Inside a robot's forearm a short countershaft passes the wrist's rotation from one toothed belt to the next. This part holds its bearings and lets the second belt be tightened. The datum is the shaft's axis at the top of the forearm's floor; x points to the wrist.

- Floor: 7 mm thick, with a 33 mm hole round the axis and M4 threads at x 7, y ±30, driven from above.
- Two 608 bearings (8 x 22 x 7), 2 mm apart, with centres at z −6 and +3.
- Upper belt: 260 N toward +x at z 15. Lower belt: 94 N toward −x at z −15.
- Adjustment: 2 mm either way along x.
- Room, adjustment included: z −11.8 to 6.8; x up to 17; y ±40, but only ±30 where x is below −13.
- Ten a year. It shakes with the arm.

Tightening the belt means moving the shaft, so its bearings sit in a sliding block and not in the forearm's floor. It is milled from 6061 in two set-ups.

A 28 mm boss hangs through the 33 mm hole and leaves 2.5 mm all round for the 2 mm of adjustment. Above the floor a plate 6.5 mm thick spreads into two ears. Their 4.5 mm slots give the M4 screws 4 mm of travel along the belt.

One bore of 21.992 mm takes both 22 mm bearings with a light press, so they are in line by themselves. A lip 1.2 mm thick under the bore stops the lower one.

The bearings' centres are only 9 mm apart, while the belts pull outside them. The upper one carries (260 x 21 + 94 x 9) / 9 = 700 N at peak, about half of a 608's static rating. Belt tension comes on top, so the belt is set no tighter than it needs.

The model, in FreeCAD:

```python
"""Bearing block. z = 0 is the lower bearing's seat, 9.5 mm below the top of the forearm's floor."""

import FreeCAD as App
import Part
from FreeCAD import Vector

CLEAR = {3: 3.4, 4: 4.5, 5: 5.5, 6: 6.6, 8: 9}  # ISO 273 medium
LEAD_IN = 0.5
ARM2_FLOOR = 252
EAR = 7
TENSION = 4
BLOCK_EARS = (EAR, 30)
BEARING_608, BEARING_GAP, TIGHT = (8, 22, 7), 2, 0.008
COUNTER_Z = 242.5
COUNTER_BOSS = 28


def pair(x, y):
    return [(x, -y), (x, y)]


def mirrored(side):
    """One side of an outline, and its image across the x axis."""
    return side + [(x, -y, *r) for x, y, *r in side[::-1]]


def disc(d, z0, z1):
    return Part.makeCylinder(d / 2, z1 - z0, Vector(0, 0, z0))


def outline(points, z0, z1):
    """A polygon, extruded from z0 to z1; a third number rounds that corner."""
    corners = [Vector(p[0], p[1], z0) for p in points]
    face = Part.Face(Part.makePolygon(corners + corners[:1]))
    solid = face.extrude(Vector(0, 0, z1 - z0))
    for x, y, r in (p for p in points if len(p) > 2 and p[2]):
        middle = Vector(x, y, (z0 + z1) / 2)
        solid = solid.makeFillet(r, [e for e in solid.Edges if e.CenterOfMass.distanceToPoint(middle) < 0.01])
    return solid


def slot(length, d, z0, z1, at):
    """A slot along x; length is between the centres of its ends."""
    (x, y), a, r = at, length / 2, d / 2
    p1, p2 = Vector(x - a, y - r, z0), Vector(x + a, y - r, z0)
    p3, p4 = Vector(x + a, y + r, z0), Vector(x - a, y + r, z0)
    wire = Part.Wire([
        Part.LineSegment(p1, p2).toShape(),
        Part.Arc(p2, Vector(x + a + r, y, z0), p3).toShape(),
        Part.LineSegment(p3, p4).toShape(),
        Part.Arc(p4, Vector(x - a - r, y, z0), p1).toShape(),
    ])
    return Part.Face(wire).extrude(Vector(0, 0, z1 - z0))


def lead_in(d, z, way):
    """Chamfers the mouth of a bore that opens toward way (1 up, -1 down)."""
    return Part.makeCone(d / 2, d / 2 + LEAD_IN, LEAD_IN, Vector(0, 0, z - way * LEAD_IN), Vector(0, 0, way))


BEARING_BLOCK_H, BEARING_SEAT, BEARING_LIP = 2 * BEARING_608[2] + BEARING_GAP, BEARING_608[1] - TIGHT, 1.2

(x, y), r, foot = BLOCK_EARS, COUNTER_BOSS / 2 + 0.5, ARM2_FLOOR - COUNTER_Z
housing = outline(mirrored([(-r, 12, 8), (x - 5, y + 5.5, 4), (r, y + 5.5, 4)]), foot, BEARING_BLOCK_H)
for at in pair(x, y):
    housing = housing.cut(slot(TENSION, CLEAR[4], foot, BEARING_BLOCK_H, at))
housing = housing.fuse(disc(COUNTER_BOSS, -BEARING_LIP, foot)).removeSplitter()
housing = housing.cut(disc(BEARING_SEAT - 2.5, -BEARING_LIP, 0))
housing = housing.cut(disc(BEARING_SEAT, 0, BEARING_BLOCK_H))
housing = housing.cut(lead_in(BEARING_SEAT, BEARING_BLOCK_H, 1))

result = housing.removeSplitter()
Part.show(result)
```
